24,000 a year, two per launcher: the lower section of a folding, telescopic net rod.

All distances run along the rod from its pivot, a 4 mm pin. The pivot sits in a holder with a 12.6 mm gap between its walls, and the open rod lies on a ledge 22 to 52 mm up from the pin. A 10 mm tube slides inside this section. Pulled out, its lower end stands at 294 mm and its 5 mm snap button must lock at 340 mm, on the side facing away from the table, parallel to the pivot pin. Pushed in, it comes down to 2 mm from the pin's centre.

The net may pull with 10 N at the very top, 962 mm from the pivot, square to the rod in its folding plane. The sliding tube bends toward the table up there and ends 300 mm in front of the rod's axis, so the snap button must also keep it from turning. Sweaty hands, indoor air, frequent folding.

The bending moment peaks where the rod leaves its ledge: 10 N x (962 - 52) mm = 9.1 N m. Mild steel tube of 12 x 0.8 mm has a section modulus of 74 mm³, which gives 123 MPa. The pull on the bent tip also twists the tube with 10 N x 300 mm = 3 N m, or 20 MPa of shear. Together that makes 128 MPa, well under the 235 MPa yield. The tube also fits the 12.6 mm gap and leaves a 10.4 mm bore for the sliding tube, with room for paint.

The piece is straight, so it is simply sawn to 409 mm and drilled. It runs from 9 mm below the pivot to 400 mm above. That gives the inner tube 106 mm of overlap when pulled out, enough to carry bending across the joint.

The pivot hole is 4.2 mm through both walls. The button hole is 5.3 mm through one wall only; in the folding plane it lies on the neutral axis, where it costs little strength. The twist presses the button against its edge with 3 N m / 5.6 mm = 536 N, which is 134 MPa on 5 x 0.8 mm of wall, also under the yield. Powder coating keeps off rust.

The model, in FreeCAD:

```python
"""Lower rod."""

import FreeCAD as App
import Part
from FreeCAD import Vector

ROD_D = 12
ROD_WALL = 0.8
ROD_TAIL = 9
ROD_LOWER = 400
BUTTON_AT = 340
BUTTON_D = 5
ROD_HOLE = 4.2
BUTTON_HOLE = BUTTON_D + 0.3
Y, Z = Vector(0, 1, 0), Vector(0, 0, 1)

rod = Part.makeCylinder(ROD_D / 2, ROD_TAIL + ROD_LOWER, Vector(0, 0, -ROD_TAIL), Z)
rod = rod.cut(Part.makeCylinder(ROD_D / 2 - ROD_WALL, ROD_TAIL + ROD_LOWER, Vector(0, 0, -ROD_TAIL), Z))
rod = rod.cut(Part.makeCylinder(ROD_HOLE / 2, 2 * ROD_D, Vector(0, -ROD_D, 0), Y))
rod = rod.cut(Part.makeCylinder(BUTTON_HOLE / 2, ROD_D, Vector(0, 0, BUTTON_AT), Y))

result = rod
Part.show(result)
```
